This piece carries the robot arms' base drum out from the column. It is also the purged room where the cables are plugged. Measure x from the arms' vertical line, z from the floor.

At x 820, the column's pad has eight M20 threads at y ±330, z 2760, 3010, 3260 and 3445; 16 mm pins at y ±330, z 3135; and a gland plate 408 wide, 308 high, centred at z 3240 and standing 56 proud.

At x 330, the drum has eight 22 mm holes at y ±305, z 2895, 3010, 3270 and 3500, in a flange 28 thick; reamed holes at y ±305, z 3140 for two 16 mm pins that are pressed into this piece; and a connector panel 440 x 430, centred at z 3185.

Fitters reach the plugs from either side. A crane lifts the piece. Moment at the column: 31 kNm. 100 a year.

A room that must hold pressure and carry a bolted joint at each end suits one cored casting in A356; a welded box would have long seams to keep tight.

The body is 608 mm wide and deepens from about 600 mm at the drum to 715 at the column, where the moment is largest. Its walls are 14 to 15 mm. Across the middle, 31 kNm over a lever of 640 mm puts about 6 MPa in the top and bottom walls.

The column flange is milled flat to 28 mm under its screw heads. The drum flange is 38 mm thick, so its M20 threads stay blind and do not leak. Large end openings clear the gland plate and the panel.

Each side has a hatch with a clear opening of 202 x 252 mm for a fitter's hands, with a rebate for a gasket. Four M12 threads on top take lifting eyes.

CAD program (build123d, mm):

```python
"""Spacer box."""

import math
from dataclasses import dataclass, replace
from functools import cache
from build123d import *

X = Vector(1, 0, 0)
Y = Vector(0, 1, 0)
BASE = Location()
DRAFT = 1.2
LEAN = math.tan(math.radians(DRAFT))
CORE_PRINT = 40  # a cored opening runs this far out of its casting
GASKET = 3  # sponge gaskets lie in a rebate inside the screws, and the covers close on metal
LID = 5  # flat covers
LAND = 24  # sealing land round an opening
LAND_DEPTH = 18
PITCH = {3: 0.5, 4: 0.7, 5: 0.8, 6: 1, 8: 1.25, 10: 1.5, 12: 1.75, 16: 2, 20: 2.5}
CLEARANCE = {3: 3.4, 4: 4.5, 5: 5.5, 6: 6.6, 8: 9, 10: 11, 12: 13.5, 16: 17.5, 20: 22}  # ISO 273, medium
COUNTERBORE = {4: 8.5, 5: 9.5, 6: 11.5, 8: 15, 10: 18, 12: 21, 16: 26, 20: 36}
WASHER = {10: (10.5, 20, 2), 12: (13, 24, 2.5), 16: (17, 30, 3)}  # ISO 7089, 300 HV: bore, outside, thickness
EYE_SPOT = 6  # cleared over the spot face of a lifting eye
CUT = Mode.SUBTRACT


def frame(origin, z, x):
    return Location(Plane(origin, x_dir=x, z_dir=z))


def polar(r, angle):
    return r * math.cos(math.radians(angle)), r * math.sin(math.radians(angle))


def circle_of(d, count, start=0):
    return tuple(polar(d / 2, start + 360 * k / count) for k in range(count))


def grid_of(xs, ys):
    return tuple((x, y) for x in xs for y in ys)


def oblong(x0, x1, y0, y1, r):
    """The corner circles of a rounded rectangle."""
    return (x1 - r, y0 + r, r), (x1 - r, y1 - r, r), (x0 + r, y1 - r, r), (x0 + r, y0 + r, r)


def ridged(x0, x1, y0, y1, r, parting=0):
    """An oblong whose top and bottom fall away from the parting at that x, for draft."""
    left, right = (LEAN * abs(x - parting) for x in (x0 + r, x1 - r))
    return ((x1 - r, y0 + r + right, r), (x1 - r, y1 - r - right, r), (parting, y1 - r, r),
            (x0 + r, y1 - r - left, r), (x0 + r, y0 + r + left, r), (parting, y0 + r, r))


def rounded(*corners):
    """The circles that round the corners (x, y, r) of a convex polygon, counter-clockwise."""
    circles = []
    for k, (x, y, r) in enumerate(corners):
        a, b = ((Vector(c[:2]) - Vector(x, y)).normalized() for c in (corners[k - 1], corners[(k + 1) % len(corners)]))
        centre = Vector(x, y) + (a + b) * (r / abs(a.cross(b).Z))
        circles.append((centre.X, centre.Y, r))
    return tuple(circles)


def outline(circles, inset=0):
    """The face inside a band drawn round circles (x, y, r), counter-clockwise."""
    if len(circles) == 1:
        x, y, r = circles[0]
        return Face(Wire.make_circle(r - inset, Plane((x, y, 0))))
    pairs = list(zip(circles, circles[1:] + circles[:1]))
    normals = [math.degrees(math.atan2(b[1] - a[1], b[0] - a[0]) - math.acos((a[2] - b[2]) / math.dist(a[:2], b[:2]))) for a, b in pairs]

    def rim(circle, angle):
        return Vector(circle[:2]) + Vector(polar(circle[2] - inset, angle))

    edges = []
    for k, (a, b) in enumerate(pairs):
        middle = normals[k - 1] + (normals[k] - normals[k - 1]) % 360 / 2
        edges.append(Edge.make_three_point_arc(rim(a, normals[k - 1]), rim(a, middle), rim(a, normals[k])))
        edges.append(Edge.make_line(rim(a, normals[k]), rim(b, normals[k])))
    return Face(Wire(edges))


def prism(place, circles, z0, z1, inset=0):
    return Solid.extrude(place * Pos(0, 0, z0) * outline(circles, inset), Plane(place).z_dir * (z1 - z0))


def rod(place, r, z0, z1):
    return Solid.make_cylinder(r, z1 - z0, Plane(place).offset(z0))


def ruled(*sections):
    return Solid.make_loft([section.outer_wire() for section in sections], ruled=True)


def slab(place, circles, z0, z1, parting=0, edges=(0, 0), inset=0):
    """A cast body: widest at the parting, drafted both ways, its two ends rounded by edges."""
    levels = sorted({z0, min(max(parting, z0), z1), z1})
    with BuildPart() as body:
        add(ruled(*(Pos(0, 0, z) * outline(circles, inset + LEAN * abs(z - parting)) for z in levels)))
        for end, radius in zip((0, -1), edges):
            if radius > 0:
                fillet(body.edges().group_by(Axis.Z)[end], radius)
    return place * body.solid()


def spun(place, profile):
    """A body of revolution about the place's z; a third number rounds that corner of the profile (r, z)."""
    with BuildPart() as body:
        with BuildSketch(Plane.XZ) as section:
            add(Face(Wire.make_polygon([point[:2] for point in profile])))
            for point in profile:
                if len(point) > 2:
                    fillet(section.vertices().sort_by_distance((*point[:2], 0))[0], point[2])
        revolve(axis=Axis.Z)
    return place * body.solid()


SIDE = Location(Plane.XZ)  # the piece seen from the side: z of this frame is the piece's -y
ACROSS = Location(Plane.YZ)  # the piece's cross section


@dataclass(frozen=True)
class Bolts:
    """Screws through one joint face; z of the place points toward their heads."""
    place: Location
    points: tuple
    size: int
    length: int
    grip: float
    standard: str = "ISO4762"
    washers: bool = False

    @property
    def seat(self):
        """Diameter of the counterbores or spot faces."""
        return WASHER[self.size][1] + 2 if self.washers else COUNTERBORE[self.size]

    @property
    def depth(self):
        """Of the tapped holes."""
        return self.length - self.grip + 2 * PITCH[self.size]

    def on(self, place):
        return replace(self, place=place * self.place)


@dataclass(frozen=True)
class Dowels:
    """Pins that stand half in each piece of a joint; the place lies in the joint face."""
    place: Location
    points: tuple
    d: int
    length: int
    pull: int = 0  # the thread in a pull dowel's outer end
    diamond: bool = False  # the last pin only clocks the joint: its head is relieved toward the first or, if it stands alone, toward the register

    @property
    def depth(self):
        return self.length / 2 + 2

    def on(self, place):
        return replace(self, place=place * self.place)


def holes(place, points, d, z0, z1):
    add([rod(place * Pos(*point), d / 2, z0, z1) for point in points], mode=CUT)


def tapped(bolts, through=0):
    holes(bolts.place, bolts.points, bolts.size, -(through or bolts.depth), 0)


def drilled(bolts, sink=0):
    """Clearance holes, and counterbores or spot faces that rise by sink from the heads' seats."""
    holes(bolts.place, bolts.points, CLEARANCE[bolts.size], 0, bolts.grip)
    if sink:
        holes(bolts.place, bolts.points, bolts.seat, bolts.grip, bolts.grip + sink)


def reamed(*patterns):
    for pins in patterns:
        holes(pins.place, pins.points, pins.d, -pins.depth, pins.depth)


def hollowed(skin, room):
    add(skin)
    add(room, mode=CUT)


@dataclass(frozen=True)
class Eye:
    """A blind thread for a swivel lifting eye, shut by a flush plug; the place lies in its spot face, z outward."""
    place: Location
    size: int = 12

    @property
    def thread(self):
        return Bolts(self.place, ((0, 0),), self.size, 1.5 * self.size, 0)

    @property
    def plug(self):
        return replace(self.thread, length=self.size, standard="ISO4026")

    @property
    def seat(self):
        return self.size + 20

    def boss(self):
        """Left standing in the casting's room."""
        end = -self.thread.depth - self.size
        return spun(self.place, ((0, end), (self.size + 2, end, 6), (self.size + 4, 0), (0, 0)))


def eyed(eyes):
    for eye in eyes:
        add(rod(eye.place, eye.seat / 2, 0, EYE_SPOT), mode=CUT)
        tapped(eye.thread)


@dataclass(frozen=True)
class Hatch:
    """A gasketed opening; the place lies on the machined land, z outward."""
    place: Location
    rim: tuple
    screws: int
    thickness: float = LID
    edge: float = 11  # screw centres from the rim
    land: float = LAND
    standard: str = "ISO7380"
    sponge: float = GASKET
    thread: float = 7  # the least that its screws engage

    @property
    def bolts(self):
        """In the frame of the cover, whose underside is z = 0."""
        if len(self.rim) == 1:
            points = circle_of(2 * (self.rim[0][2] - self.edge), self.screws, 180 / self.screws)
        else:
            path = outline(self.rim, self.edge).outer_wire()
            box = path.bounding_box()
            far = box.center() + (X if box.size.X > box.size.Y else Y) * box.diagonal
            start = path.param_at_point(path.closest_points(far)[0]) + 0.5 / self.screws
            spots = (path.position_at((start + k / self.screws) % 1) for k in range(self.screws))
            points = tuple((round(spot.X), round(spot.Y)) for spot in spots)
        return Bolts(BASE, points, 6, 12 if self.thickness + self.thread <= 12 else 16, self.thickness, self.standard)

    @property
    def ledge(self):
        """From the rim to the gasket's rebate."""
        return max(self.edge + 5, self.land - 8)

    @property
    def sunk(self):
        """The rebate's depth."""
        return self.sponge * 2 / 3

    def rebate(self):
        return prism(self.place, self.rim, -self.sunk, 0, self.ledge)

    def pad(self, depth):
        """The raised land, where it stands out square to the pull."""
        return prism(self.place, self.rim, -depth, 0)

    def boss(self, depth):
        """The raised land, where it stands out along the pull."""
        return slab(self.place, self.rim, -depth, 0, -depth, inset=-LEAN * depth)

    def lip(self, spread=0):
        return prism(self.place, self.rim, -LAND_DEPTH, CORE_PRINT, -spread)

    def opening(self, depth=LAND_DEPTH + 4):
        return ruled(*(self.place * Pos(0, 0, z) * outline(self.rim, self.land + LEAN * z) for z in (-depth, CORE_PRINT)))

    def tap(self):
        tapped(self.bolts.on(self.place))
        add(self.rebate(), mode=CUT)


COLUMN_X = 850  # from the arms' vertical line, x = 0, to the column's face
PAD_THICKNESS = 30
PAD_FACE = frame((COLUMN_X - PAD_THICKNESS, 0, 0), -X, -Y)
PAD_BOLTS = Bolts(PAD_FACE, grid_of((-330, 330), (2760, 3010, 3260, 3445)), 20, 55, 28)
PAD_DOWELS = Dowels(PAD_FACE, grid_of((-330, 330), (3135,)), 16, 36, diamond=True)
DRUM_BACK = 330
BOX_BACK = COLUMN_X - PAD_THICKNESS
BOX_HALF, BOX_WALL, BOX_FLANGE = 304, 14, 30
BOX_SIDE = rounded((DRUM_BACK + 8, 2925, 8), (BOX_BACK - 8, 2750, 8), (BOX_BACK - 8, 3465, 8), (DRUM_BACK + 8, 3530, 8))
BOX_INSIDE = rounded((DRUM_BACK + 24, 2935, 20), (BOX_BACK - 24, 2772, 20), (BOX_BACK - 24, 3452, 20), (DRUM_BACK + 24, 3513, 20))
DRUM_FLANGE = (328, 2865, 3540)  # half width, bottom, top
BOX_REAR_FLANGE = (356, 2720, 3478)
BOX_HATCHES = tuple(Hatch(frame((540, side * (BOX_HALF + 2), 3150), Y * side, X * -side), oblong(-125, 125, -150, 150, 40), 6) for side in (-1, 1))
DRUM_BOLTS = Bolts(frame((DRUM_BACK, 0, 0), -X, -Y), grid_of((-305, 305), (2895, 3010, 3270, 3500)), 20, 55, 28)
DRUM_DOWELS = Dowels(DRUM_BOLTS.place, grid_of((-305, 305), (3140,)), 16, 36, diamond=True)
PANEL = Hatch(frame((DRUM_BACK, 0, 3185), X, Y), ridged(-220, 220, -215, 215, 30), 8, 6)
BOX_EYES = tuple(Eye(Pos(x, y, top - 6)) for x, top in ((DRUM_BACK + 20, DRUM_FLANGE[2]), (BOX_BACK - 18, BOX_REAR_FLANGE[2])) for y in (-230, 230))


def end_flange(x0, x1, half, z0, z1):
    """A bolting flange from its machined face x0 to its drafted back x1."""
    way = math.copysign(1, x1 - x0)
    with BuildPart() as flange:
        add(slab(SIDE, oblong(*sorted((x0 - 30 * way, x1 + LEAN * half * way)), z0, z1, 10), -half, half))
        split(bisect_by=Plane((x0, 0, 0), z_dir=X * way))
    return flange.part


SEAT_STRIP = 19  # the flange's back is milled flat to so far inside its screws


def seat_strip(bolts):
    """The side view of the cut that makes the seat of a flange's screw heads."""
    x, heights = (bolts.place * Pos(0, 0, bolts.grip)).position.X, [z for _, z in bolts.points]
    return oblong(x - 26, x, min(heights) - 55, max(heights) + 55, 12)


def flange_holes(bolts):
    drilled(bolts)
    inner = abs(bolts.points[0][0]) - SEAT_STRIP
    add([prism(SIDE, seat_strip(bolts), side * inner, side * (inner + 60)) for side in (-1, 1)], mode=CUT)


@cache
def spacer_box_skin():
    with BuildPart() as skin:
        add(slab(SIDE, BOX_SIDE, -BOX_HALF, BOX_HALF))
        add(end_flange(DRUM_BACK, DRUM_BACK + BOX_FLANGE + 8, *DRUM_FLANGE))
        add(end_flange(BOX_BACK, BOX_BACK - BOX_FLANGE, *BOX_REAR_FLANGE))
        add([hatch.boss(6) for hatch in BOX_HATCHES])
    return skin.part


@cache
def spacer_box_room():
    with BuildPart() as room:
        add(slab(SIDE, BOX_INSIDE, BOX_WALL - BOX_HALF, BOX_HALF - BOX_WALL, edges=(10, 10)))
        add([eye.boss() for eye in BOX_EYES], mode=CUT)
        add([hatch.opening() for hatch in BOX_HATCHES])
        add(prism(PANEL.place, PANEL.rim, -CORE_PRINT, 60, -15))
        add(prism(ACROSS, ridged(-240, 240, 2830, 3410, 40), BOX_BACK - 60, BOX_BACK + CORE_PRINT))
    return room.part


def spots(link, *points):
    return [(link * Pos(*point)).position for point in points]


with BuildPart() as box:
    hollowed(spacer_box_skin(), spacer_box_room())
    flange_holes(PAD_BOLTS)
    tapped(DRUM_BOLTS)
    reamed(PAD_DOWELS, DRUM_DOWELS)
    eyed(BOX_EYES)
    for hatch in BOX_HATCHES:
        hatch.tap()

result = box.part
```
